Relay production needs 1,000,000 of these conductors a year, each carrying 10 A from a contact bracket to a hollow plug pin. Measured from the pin's open tip, the pin has a 1.68 mm bore and a funnel mouth 13.9 mm up; the bracket offers a fork 1.6 mm wide, from 18.5 to 21.1 mm up, on a parallel line 7.31 mm to the side. Both ends are soldered, the pin end at the tip, and the conductor is lowered blind into the pin together with others, clearing ribs that rise to 14.8 mm and a plate at 21.5 mm.

Two parallel lines 7.31 mm apart call for a crank, and a single round wire can make it. The wire is tinned copper, 1.5 mm in diameter, so it enters both the 1.68 mm bore and the 1.6 mm fork with room for solder. Its 1.77 mm² carries 10 A at 5.7 A/mm². Over 27 mm that is about 0.26 milliohm, or 0.03 W.

The cross run lies 16.6 mm above the pin's tip, so its underside clears the ribs by about 1 mm. Both bends have a radius of 1.6 mm, which suits one bending tool. The upper bend ends 18.2 mm up, so the wire is straight through the whole fork.

At the bottom it stops 0.2 mm inside the pin's tip, within reach of the solder. Both ends are chamfered by 0.4 mm; the lower one finds the funnel when the links go down together.

CAD program (OpenSCAD, mm):

```openscad
// NC link. y runs down toward the pin's open tip, which lies at y = SEAT_Y + PIN_L = 61.8;
// a height above the tip is 61.8 - y.

$fn = 96;

SEAT_Y = 51.8;
PIN_CIRCLE = 17.45;
PIN_L = 10;
PINS = [for (i = [0:7]) PIN_CIRCLE / 2 * [sin(22.5 + 45 * i), -cos(22.5 + 45 * i)]];
POLE_Z = 6;
SWING = 2.6;  // 0.8 of contact gap and 0.29 of overtravel (0.38 N), both set by bending the brackets
BLADE_T = 0.3;
BLADE_Z = 3.6;
BLADE_X = 9;
CONTACT_ARM = 24;
GAP = 0.8;
FIXED_H = 0.6;
MOVING_H = 0.7;
BRACKET_T = 0.8;
FORK_Y = 40.7;
LINK_D = 1.5;
LINK_R = 1.6;
LINK_Y = 45.2;
LINK_POINT = 0.4;
NO_Z = POLE_Z + BLADE_Z + CONTACT_ARM * sin(SWING) - GAP - MOVING_H - FIXED_H - BRACKET_T / 2;
NC_Z = NO_Z + BRACKET_T + 2 * (FIXED_H + MOVING_H) + BLADE_T + GAP;
NC_LINK = [[BLADE_X, NC_Z], PINS[3]];  // normally closed: pins 4 and 5

// Sections [x, y, heading, radius] of a cranked wire that runs from a bracket's fork
// down through a pin; the pin is on x = 0.
function link_path(start, pin) =
    let (x = norm(start - pin), r = LINK_D / 2, end = SEAT_Y + PIN_L - 0.2, steps = $fn / 4)
    [
        [x, FORK_Y, 90, r - LINK_POINT],
        [x, FORK_Y + LINK_POINT, 90, r],
        for (i = [0:steps])
            let (a = 90 + 90 * i / steps)
            [x - LINK_R + LINK_R * sin(a), LINK_Y - LINK_R - LINK_R * cos(a), a, r],
        for (i = [0:steps])
            let (a = 180 - 90 * i / steps)
            [LINK_R - LINK_R * sin(a), LINK_Y + LINK_R + LINK_R * cos(a), a, r],
        [0, end - LINK_POINT, 90, r],
        [0, end, 90, r - LINK_POINT]
    ];

// Round wire skinned over its sections.
module wire(path) {
    n = $fn;
    last = len(path) - 1;
    polyhedron(
        points = [
            for (s = path, j = [0:n - 1])
                let (t = 360 * j / n)
                [s[0] - s[3] * cos(t) * sin(s[2]),
                 s[1] + s[3] * cos(t) * cos(s[2]),
                 s[3] * sin(t)]
        ],
        faces = [
            [for (j = [0:n - 1]) j],
            for (k = [0:last - 1], j = [0:n - 1])
                let (m = (j + 1) % n)
                [k * n + m, k * n + j, (k + 1) * n + j, (k + 1) * n + m],
            [for (j = [n - 1:-1:0]) last * n + j]
        ],
        convexity = 4
    );
}

link = NC_LINK;

wire(link_path(link[0], link[1]));
```
